- Trailing arm that carries one hub-motor wheel of a mobile robot. Datum: wheel axle centre; y rearward, z up, mm.
- Swings on a 12 mm shaft at y −72, z −23, in two flanged bushes, 16 mm outside and 8 mm long, one from each side.
- Axle: 15 mm round with two level flats 12 apart. A cap lies on the upper flat, drawn down by M5 × 40 screws from below at y ±15, which reach 6 mm into it.
- A flat beam 2.5 mm thick bolts under the front end, its mid-plane level with the shaft: M5 at y −110 and −96.
- The base plate's underside is at z 0, open from y −29 to 29. It must stop the swing at 11° wheel-down and 10° wheel-up. Two screw heads, 13.6 mm across and 3.3 mm deep, hang under it at y −42 and 42, in line with the arm.
- Room across: 27 mm.
- Load: up to 240 N on the tyre, 42 mm outboard; 12 N·m motor reaction.
- 1,000 a year.

Every working feature but the screw holes lies in one side profile, so I mill the arm from 20 mm of aluminium 6061-T6. Shaft bore, axle groove and both stops then come from a single set-up and agree with each other.

The groove is 15.1 mm wide with a flat floor 6 mm below the axle's centre. The lower flat rests on it, which takes the motor's reaction. The block beside it ends 4 mm above the centre, 2 mm short of the cap, so the screws squeeze the axle and not the arm.

The front end's top is set so that its corner meets the base plate at 11° down. The tail slopes by 10° and lands flat at the other limit, where the arm still clears both screw heads by 2 mm. Between axle and shaft the arm is about 15 mm deep. There 240 N gives at most 11 MPa in bending and 10 MPa in twist, and the motor's 12 N·m adds some 16 MPa. A boss leaves 4 mm of wall in front of and below the 16 mm bush bore.

The model, in build123d:

```python
"""Wheel carrier. A trailing arm. The axle lies with one flat in its groove, and the cap presses on the other.
Drawn on its side: x is the brief's y, y is the height above the floor (the brief's z plus 70), and z runs across the arm."""

import math
from build123d import *

SIDES = (1, -1)  # the two signs that set a pair of holes about its middle
WHEEL_D = 140
AXLE_Z = WHEEL_D / 2
DROOP, BUMP = 11, 10  # degrees that the wheel carriers swing: 14 down and 12 up at the wheel
CLEAR = {3: 3.4, 4: 4.5, 5: 5.5, 6: 6.6}  # clearance holes
PLATE_Z = 70
SUPPORT_AXIS = 23
SUPPORT_PITCH = 32
SWING_Y = -72
SWING_Z = PLATE_Z - SUPPORT_AXIS
CARRIER_W = 20
CARRIER_NOSE = -116
CARRIER_PAD = 22
CARRIER_TAIL = 35
CARRIER_LOW, CARRIER_NECK, CARRIER_BOSS, CARRIER_R = 42, 57, 12, 3.2
BUSH_D = 16
AXLE_D = 15
AXLE_FLATS = 12
CAP_GAP = 2
CAP_PITCH = 30
CAP_Z = AXLE_Z + AXLE_FLATS / 2
TWIST_W, TWIST_T, TWIST_PITCH = 26, 2.5, 14  # the beam under the front end: width, thickness and pitch of its screws
TWIST_Y = CARRIER_NOSE + TWIST_W / 2
Z = Vector(0, 0, 1)


def at(point, way=Z, x_dir=None):
    """A place whose z axis points the given way."""
    return Location(Plane(origin=point, z_dir=way, x_dir=x_dir))


def tan(degrees):
    return math.tan(math.radians(degrees))


def rod(d, start, way, length, draft=0):
    """A round bar from start; with draft it widens along its way."""
    plane = Plane(at(start, way) * Rot(0, 0, 40))
    return Solid.make_cone(d / 2, d / 2 + length * tan(draft), length, plane) if draft else Solid.make_cylinder(d / 2, length, plane)


SUPPORT_HOLES, TWIST_HOLES, CAP_HOLES = ([(0, s * pitch / 2) for s in SIDES] for pitch in (SUPPORT_PITCH, TWIST_PITCH, CAP_PITCH))


def holes(d, points, plane=Plane.XY, both=50):
    """Round holes square to the plane, as tools to subtract."""
    return [rod(d, plane.from_local_coords((x, y, -both)), plane.z_dir, 2 * both) for x, y in points]


def stop_height(y, swing):
    """The height, at y, of the point of a carrier that meets the base plate when it has swung so far."""
    return SWING_Z + SUPPORT_AXIS / math.cos(math.radians(swing)) - (y - SWING_Y) * tan(swing)


def carrier_outline():
    """x is the robot's y, and y its height. The nose is the droop stop, the tail the bump stop."""
    nose, seat, pad, boss_low = stop_height(CARRIER_NOSE, -DROOP), SWING_Z + TWIST_T / 2, CAP_Z - CAP_GAP, SWING_Z - CARRIER_BOSS
    with BuildSketch() as outline:
        Polygon((CARRIER_NOSE, seat), (SWING_Y - CARRIER_BOSS, seat), (SWING_Y - CARRIER_BOSS, boss_low), (SWING_Y + CARRIER_BOSS, boss_low),
                (SWING_Y + 2 * CARRIER_BOSS, CARRIER_LOW), (CARRIER_TAIL, CARRIER_LOW), *((y, stop_height(y, BUMP)) for y in (CARRIER_TAIL, CARRIER_PAD)),
                (CARRIER_PAD, pad), (-CARRIER_PAD, pad), (-CARRIER_PAD, CARRIER_NECK), (SWING_Y, nose), (CARRIER_NOSE, nose), align=None)
        fillet(outline.vertices().filter_by(lambda v: CARRIER_NOSE < v.X < CARRIER_TAIL and v.Y < nose - 1), CARRIER_R)
    return outline.sketch.face()


def carrier_profile():
    with BuildSketch() as profile:
        add(carrier_outline())
        with Locations((0, AXLE_Z - AXLE_FLATS / 2)):
            RectangleRounded(AXLE_D + 0.1, 2 * AXLE_FLATS, CARRIER_R, align=(Align.CENTER, Align.MIN), mode=Mode.SUBTRACT)
    return profile.sketch.face()


with BuildPart() as carrier:
    extrude(carrier_profile(), amount=CARRIER_W, dir=Z)
    add(holes(BUSH_D, [(SWING_Y, SWING_Z)]), mode=Mode.SUBTRACT)
    add(holes(CLEAR[5], [(y, CARRIER_W / 2) for _, y in CAP_HOLES], Plane.XZ, 100), mode=Mode.SUBTRACT)
    add(holes(5, [(TWIST_Y + y, CARRIER_W / 2) for _, y in TWIST_HOLES], Plane.XZ, 100), mode=Mode.SUBTRACT)

result = carrier.part
```
